Please design the panel that closes six free units at the front of a 19-inch rack, keeping out air, fingers and tools. We need 2,000 a year, without dedicated dies.

The datum is the centre of the space, on the rails' front face.

- Rails: opening edges at x = ±225 mm; M6 tapped holes at x = ±232.55 mm, with the spacing out by up to 2 mm either way. From the boundaries at y = ±133.35 mm, the holes lie 6.35, 22.23 and 38.1 mm inward.
- Neighbouring panels: edges at y = ±133.75 mm. Neither our panel nor its 16 mm screw washers may touch them; gaps stay under 3 mm.
- Standard front width: 482.6 mm.

A 50 N push anywhere between the rails may move it 5 mm at most, with no lasting bend. Keep it under 1.2 kg. Technicians cut holes anywhere in the opening for switches that clamp up to 4 mm. It must match black metal fronts with a horizontal grain, edges included, and survive damp wiping.

The push at the middle of a long edge sets the thickness. With pinned ends, 3.04 mm aluminium bends 2.4 mm and twists another 1.6 mm, 4.0 mm in all; 2.5 mm sheet would move about 7 mm. Steel stiff enough would weigh 2 kg, while this plate in 5052-H32 weighs 1.05 kg.

It stays flat, so sockets seat anywhere and no bending is needed. At 265.9 mm high it leaves 0.8 mm to each neighbour.

Four closed slots, 10.3 × 7.1 mm, let each screw sit 1.6 mm off centre sideways; the spacing error needs 1 mm. They use the holes 38.1 mm in from the boundaries, because washers on the outermost holes would overlap the neighbours. A 3.6 mm web remains at each end.

Laser cutting needs no die, and the 1 mm corners keep the beam moving. Deburring and lengthwise brushing follow, then black anodising, which keeps the grain visible and colours the cut edges.

The part in CadQuery (millimetres):

```python
"""Panel. Flat plate, front face up, with two mounting slots at each end."""

import cadquery as cq

RACK_UNIT = 44.45
UNITS = 6
PANEL_GAP = 0.8  # between neighbouring panels
RAIL_HOLE_SPAN = 465.1  # from one rail's holes to the other's
RAIL_HOLE_INSET = 38.1  # from a unit's boundary to its third hole
WIDTH = 482.6
HEIGHT = UNITS * RACK_UNIT - PANEL_GAP
THICKNESS = 3.04
CORNER_RADIUS = 1
SLOT_LENGTH = 10.3
SLOT_WIDTH = 7.1  # stays within the standard's 6.8 to 7.3 after cutting and anodising
SLOT_PITCH = UNITS * RACK_UNIT - 2 * RAIL_HOLE_INSET

# The front's lengthwise grain and the deburred edges are a finish, drawn plain
# The back is plain and bears on the rack's rails
panel = (
    cq.Workplane("XY")
    .rect(WIDTH, HEIGHT)
    .extrude(THICKNESS)
    .edges("|Z")
    .fillet(CORNER_RADIUS)
)

slots = (
    cq.Workplane("XY")
    .rarray(RAIL_HOLE_SPAN, SLOT_PITCH, 2, 2)
    .slot2D(SLOT_LENGTH, SLOT_WIDTH)
    .extrude(THICKNESS)
)

result = panel.cut(slots)
```
